Our air reel's hose needs a fitting at its free end. The hose is braided rubber, 9.5 mm bore and 15 mm outside. Customers screw their couplings onto its R 1/4 male taper thread to ISO 7-1, sealed with tape.

A metal sleeve 24 mm long, 17.5 mm outside, goes over the hose end and is crimped at 6, 12 and 18 mm from it. Your part has to hold the hose from inside under that sleeve. Pressure is 20 bar, and people pull with 200 N, which makes 342 N together. It has to pass 400 l/min of free air at 7 bar. The finished end is threaded through a 32 mm wide opening. It gets dropped on concrete and wet. Plan for 20,000 a year.

Thread, spanner hexagon and barb follow each other on one axis, so this is a bar-turning job in free-cutting brass C360, nickel plated against wear and wet.

The barb starts right behind the hexagon and is 23 mm long, so the 24 mm sleeve covers all of it. Four ridges of 10.6 mm stretch the 9.5 mm hose, each with its steep side against the pull. The tip narrows to 9 mm, so it starts into the hose by hand. The bore is 7 mm, which leaves a 1.3 mm wall at the 9.6 mm barb root: 342 N on 34 mm² is 10 MPa.

The R 1/4 thread is 10.5 mm long with a 1 in 16 taper, and a 2 mm neck behind it gives the threading tool room to run out. The hexagon is 14.3 mm across flats, slimmer than the sleeve, so it adds nothing to what must pass the opening.

CAD program (OpenSCAD, mm):

```openscad
// End fitting. z runs from the thread's tip toward the hose, whose end stands against the hexagon at z = 19.

$fn = 96;
eps = 0.01;

PIPE_D = 13.157;
// at the free end: R 1/4, ISO 7-1
END_FITTING_AF = 14.287;
END_FITTING_HEX_AT = 12.5;
PIPE_GAUGE = 6;
PIPE_TAPER = 1 / 16;

FITTING_NECK_D = 11.2;
FITTING_NECK_W = 2;
FITTING_BARB_AT = 19;

FITTING_BORE = 7;
BARB_ROOT = 9.6;
BARB_D = 10.6;
BARB_PITCH = 5;
BARBS = 4;
BARB_SHANK = 3;

// A solid of revolution about z through corners [r, z].
module turned(corners) {
    rotate_extrude() polygon(corners);
}

// The 30 degree chamfer over a hexagon's corners, as [diameter, z].
function hex_chamfer(af) = [[0.98 * af, 0], [1.18 * af, -0.1 * af * tan(30)]];

module hexagon(af, z0, z1) {
    translate([0, 0, z0]) cylinder(d = af / cos(30), h = z1 - z0, $fn = 6);
}

// A chamfered hexagon from z0 to z1.
module hex_bar(af, z0, z1) {
    edge = hex_chamfer(af);
    intersection() {
        hexagon(af, z0, z1);
        turned([
            [0, z0],
            for (i = [0, 1]) [edge[i][0] / 2, z0 - edge[i][1]],
            for (i = [1, 0]) [edge[i][0] / 2, z1 + edge[i][1]],
            [0, z1]
        ]);
    }
}

// Radius of a pipe thread at z from its tip.
function pipe_r(z, taper) = (PIPE_D + (z - PIPE_GAUGE) * taper) / 2;

FITTING_L = FITTING_BARB_AT + BARB_SHANK + BARBS * BARB_PITCH;
BARB_LINE = [
    [BARB_ROOT / 2, FITTING_BARB_AT],
    for (k = [0 : BARBS - 1], p = [[BARB_ROOT, 0], [BARB_D, 0.6]])
        [p[0] / 2, FITTING_BARB_AT + BARB_SHANK + k * BARB_PITCH + p[1]],
    [BARB_ROOT / 2 - 0.3, FITTING_L]
];
af = END_FITTING_AF;
hex_at = END_FITTING_HEX_AT;
taper = PIPE_TAPER;

neck = hex_at - FITTING_NECK_W;

difference() {
    union() {
        turned([
            [0, 0],
            [pipe_r(1, taper) - 1, 0],
            [pipe_r(1, taper), 1],
            [pipe_r(neck, taper), neck],
            [FITTING_NECK_D / 2, neck],
            [FITTING_NECK_D / 2, FITTING_BARB_AT],
            each BARB_LINE,
            [0, FITTING_L]
        ]);
        hex_bar(af, hex_at, FITTING_BARB_AT);
    }
    translate([0, 0, -eps]) cylinder(d = FITTING_BORE, h = FITTING_L + 2 * eps);
}
```
